A ball camera, 72 across, tilts inside a fork that is itself turned by a roll motor. We make the fork in two halves so that its wires can be laid in. You have the half; 1,000 a year.

Datum is the ball's centre, x sideways, y aft, with the halves meeting at z = 0. The roll motor's face is at y = 43, with M2 threads at x = ±7, z = 4. The tilt motor's back is at x = 48 and an idler's at x = -48, each with threads at y = ±7, z = 4. Both are 28 across; the motor's back is flat to 25.2 across and the idler's to 26.4. Toward them the ball has collars, 35.5 across, which end at x = ±35. Round covers over the tilt motor and the idler, 29.4 inside, begin at x = ±35.8 and have slots 14.4 wide for the fork to fill.

Wires up to 2.5 thick run from the middle to both ends. There a plug, 9 wide and 5.5 long in y, enters from outside at y = 1.5. Load: 5 N from the ball in a bump.

Both halves can be the same piece if one is turned over about the y axis, and that saves a drawing, a program and a spare part. So each feature needs its partner on the other side: a countersunk hole at x = 40.5 faces a tapped one at -40.5, and a tight dowel hole faces a free one.

The half is milled from 6061, 7 thick, so the pair fits the covers' slots. Its inner edge is an arc of radius 40, which clears the ball by 4 at the sides, but the rims of its collars by only 0.8, as do the feet; behind the ball, where the motor is screwed on, 2 remain. The arms are 5 thick at the ends, with feet that fill the slots. The roots between arm and foot have a radius of only 1.25, so that the idler can seat: they begin 13.55 from the tilt axis, and its flat back reaches 13.2. At radius 2.1 they would begin at 12.7, and the idler would ride on them by 0.06.

The cable way is 2.6 wide and 1.3 deep, so two halves make a square channel. Windows at both ends let the plugs in after the fork is closed. With 5 N to carry, stiffness and room for wires set the section.

The model, in CadQuery:

```python
"""Yoke half. Two alike, face to face, make the yoke and close its cable way."""

from math import sqrt
import cadquery as cq

DRUM_GAP = 0.8
AXIS_MOTOR_H = 13
AXIS_SCREWS = (8, 14)
LINK_W, LINK_T, LINK_END, LINK_FOOT, LINK_WAY = 14, 5, 11, 14.8, 2.6    # of the closed yoke
ROLL_FACE = 43
TILT_FACE = 35
LOOM_WINDOW = (-1.5, 4.4)
LOOM_WINDOW_W = 9.4
YOKE_R, YOKE_WAY_DEPTH, YOKE_SCREW = 40, 1.3, (40.5, 19)
DOWEL_D = 2
DOWEL_ALONG = -3.7
DOWEL_PRESS = 0.01
DOWEL_PLAY = 0.02
TILT_BACK = TILT_FACE + AXIS_MOTOR_H
M2_CLEAR = 2.4
M2_SINK = 4.5

DOWEL_TIGHT = DOWEL_D - DOWEL_PRESS
DOWEL_FREE = DOWEL_D + DOWEL_PLAY

WAY_MOUTH = (-1.5, 9)               # at both ends the cable way opens inward over this length in y
LINK_ROOT_R, WAY_R, YOKE_WAY_R = 1.25, 1.25, 13      # the roots begin outside the idler's flat back
# the way's middle line, which ends within the mouth
YOKE_WAY = [(18, ROLL_FACE - LINK_T / 2), (36, 29.5), (TILT_BACK + LINK_T / 2, 15), (TILT_BACK + LINK_T / 2, sum(WAY_MOUTH) / 2)]
YOKE_DOWEL = (YOKE_WAY[-1][0], DOWEL_ALONG)


def loom_windows(*spots):
    """Across a link's end, for the loom's plug; each spot is on a motor's axis, in the middle of the link."""
    low, high = LOOM_WINDOW
    return (
        cq.Workplane("XY")
        .pushPoints([(x, y + (low + high) / 2) for x, y in spots])
        .rect(2 * LINK_T, high - low)
        .extrude(LOOM_WINDOW_W / 2)
    )


YOKE_WINDOWS = [(side * YOKE_WAY[-1][0], 0) for side in (-1, 1)]


def yoke_body(height):
    """The yoke from above, about the ball's centre."""
    inner, toe, outer = ROLL_FACE - LINK_T, TILT_FACE + DRUM_GAP, TILT_BACK + LINK_T
    flat, heel = (sqrt(YOKE_R ** 2 - inner ** 2), inner), (toe, sqrt(YOKE_R ** 2 - toe ** 2))
    bends = [(outer, 16.5), (38, 31.5), (19, ROLL_FACE)]
    side = (
        cq.Workplane("XY")
        .moveTo(0, ROLL_FACE)
        .lineTo(0, inner)
        .lineTo(*flat)
        .threePointArc((YOKE_R / sqrt(2), YOKE_R / sqrt(2)), heel)
        .lineTo(toe, LINK_FOOT)                               # this foot fills the round cover's slot
        .lineTo(TILT_BACK, LINK_FOOT)
        .lineTo(TILT_BACK, -LINK_END)
        .lineTo(outer, -LINK_END)
        .lineTo(*bends[0])
        .lineTo(*bends[1])
        .lineTo(*bends[2])
        .close()
        .extrude(height)
    )
    side = (
        side.edges("|Z")
        .edges(cq.selectors.NearestToPointSelector((TILT_BACK, LINK_FOOT, height / 2)))
        .fillet(LINK_ROOT_R)
    )
    side = (
        side.edges("|Z")
        .filter(lambda e: (round(e.Center().x, 4), round(e.Center().y, 4)) in bends)
        .fillet(16)
    )
    return side.mirror("YZ", union=True)


def way_loop(gap):
    """All that lies within the cable way's middle line, grown by a gap."""
    loop = YOKE_WAY + [(-x, y) for x, y in reversed(YOKE_WAY)]
    return (
        cq.Workplane("XY")
        .polyline(loop)
        .close()
        .offset2D(gap, "intersection")
        .extrude(YOKE_WAY_DEPTH)
        .edges("|Z")
        .edges("not <Y")
        .fillet(YOKE_WAY_R + gap)
    )


def yoke_way():
    way = way_loop(LINK_WAY / 2).cut(way_loop(-LINK_WAY / 2))
    mouth_x = YOKE_WAY[-1][0] + LINK_WAY / 2 - LINK_T
    mouths = (
        cq.Workplane("XY")
        .pushPoints([(side * mouth_x, sum(WAY_MOUTH) / 2) for side in (-1, 1)])
        .rect(2 * LINK_T, WAY_MOUTH[1] - WAY_MOUTH[0])
        .extrude(YOKE_WAY_DEPTH)
        .edges("|Z")
        .fillet(WAY_R)
    )
    middle = (
        cq.Workplane("XY")
        .box(10, 2 * LINK_T, YOKE_WAY_DEPTH, centered=(True, False, False))
        .translate((0, YOKE_WAY[0][1] - LINK_WAY / 2, 0))
    )
    return way.union(mouths).union(middle)


half, across, along = LINK_W / 2, AXIS_SCREWS[0] / 2, AXIS_SCREWS[1] / 2
roll_side = cq.Workplane("XZ", origin=(0, ROLL_FACE - LINK_T, across))
top = cq.Workplane("XY", origin=(0, 0, half))

yoke = yoke_body(half).cut(yoke_way()).cut(loom_windows(*YOKE_WINDOWS))

# countersunk M2 clearance holes
yoke = yoke.copyWorkplane(roll_side).pushPoints([(-along, 0), (along, 0)]).cskHole(M2_CLEAR, M2_SINK, 90)
yoke = yoke.copyWorkplane(top).pushPoints([YOKE_SCREW]).cskHole(M2_CLEAR, M2_SINK, 90)

yoke = yoke.cut(
    cq.Workplane("YZ")
    .pushPoints([(-along, across), (along, across)])
    .circle(M2_CLEAR / 2)
    .extrude(TILT_BACK + LINK_T, both=True)
)
yoke = yoke.copyWorkplane(top).pushPoints([(-YOKE_SCREW[0], YOKE_SCREW[1])]).hole(2)      # tapped M2
for side, d in ((1, DOWEL_TIGHT), (-1, DOWEL_FREE)):
    yoke = yoke.copyWorkplane(top).pushPoints([(side * YOKE_DOWEL[0], YOKE_DOWEL[1])]).hole(d)

result = yoke
```
